- Covers the back of a small servo motor on a robot's wrist, against dust and knocks.
- Datum: the middle of the housing's rear face, 76 x 76 mm with 10 mm corners. Two M3 threads lie 32 mm to either side, across the bend axis.
- The motor, 40 mm square and central, stands 53 mm out of that face.
- Its 5 mm lead leaves the face through a slot reaching 32 mm from the middle along the bend axis, on one side only. It runs back 27 mm off centre and turns into the motor's plug.
- The bend axis lies 30 mm in front of the face. Nothing may reach beyond 102 mm from it, nor more than 40 mm from the middle along it.
- No load but a bump; 40 needed yearly.

A thin hood on a flat flange does it. Forty a year don't pay for a mould, so it is printed in PA12 powder and painted, with a 3 mm skin.

The hood stands 60 mm high, which leaves 4 mm behind the motor. Its outer corner then sweeps about 92 mm round the bend axis, 10 mm short of the limit. Corners and top edge are rounded, which also keeps the sweep down.

It isn't central. Across the bend axis it reaches 27 mm each way, but along it 27 mm on one side and 36 mm on the other, because the lead needs its lane there: at 27 mm off centre it has about 3 mm to the wall.

The 4 mm flange matches the housing's outline. The two screws sit in the strips that the narrower direction leaves free, with room for their heads beside the hood.

CAD program (FreeCAD, mm):

```python
"""Wrist cap."""

import math
import FreeCAD as App
import Part
from FreeCAD import Vector

SKIN = 3  # printed covers
CLEAR = {3: 3.4, 4: 4.5, 5: 5.5, 6: 6.6, 8: 9, 10: 11, 12: 13.5}


def polar(radius, angle):
    return radius * math.cos(math.radians(angle)), radius * math.sin(math.radians(angle))


def grid(xs, ys):
    return [(x, y) for x in xs for y in ys]


def both(size):
    return -size, size


WRIST_SIZE, WRIST_CORNER = 76, 10
WRIST_CAP_DEPTH = 60
WRIST_HOLES = {
    "cap screws": grid(both(32), [0]),
}


def outline(circles, inset=0, z=0):
    """Four corner arcs (x, y, radius) joined by tangents, anticlockwise from the low corner."""
    arcs = []
    for k, (x, y, r) in enumerate(circles):
        points = []
        for angle in (180, 225, 270):
            dx, dy = polar(r - inset, angle + 90 * k)
            points.append(Vector(x + dx, y + dy, z))
        arcs.append(points)
    edges = []
    for arc, onward in zip(arcs, arcs[1:] + arcs[:1]):
        edges.append(Part.Arc(*arc).toShape())
        edges.append(Part.LineSegment(arc[2], onward[0]).toShape())
    return Part.Wire(edges)


def oblong(x0, x1, y0, y1, r):
    return [(x0 + r, y0 + r, r), (x1 - r, y0 + r, r), (x1 - r, y1 - r, r), (x0 + r, y1 - r, r)]


def boss(circles, height, edge, inset=0, draft=1):
    """An outline raised with draft, its top edge rounded."""
    top_inset = inset + height * math.tan(math.radians(draft))
    raised = Part.makeLoft([outline(circles, inset), outline(circles, top_inset, height)], True, True)
    top_edges = [e for e in raised.Edges if e.BoundBox.ZMin > height - 0.1]
    return raised.makeFillet(edge, top_edges)


def pierce(shape, points, d, depth):
    for x, y in points:
        shape = shape.cut(Part.makeCylinder(d / 2, 2 * depth, Vector(x, y, -depth)))
    return shape


hood = oblong(*both(27), -36, 27, 10)
plate = oblong(*both(WRIST_SIZE / 2), *both(WRIST_SIZE / 2), WRIST_CORNER)
cap = Part.Face(outline(plate)).extrude(Vector(0, 0, 4))
cap = cap.fuse(boss(hood, WRIST_CAP_DEPTH, 7, draft=1)).removeSplitter()
cap = cap.cut(boss(hood, WRIST_CAP_DEPTH - SKIN, 7 - SKIN, SKIN, draft=1))
cap = pierce(cap, WRIST_HOLES["cap screws"], CLEAR[3], 4)

result = cap
Part.show(result)
```
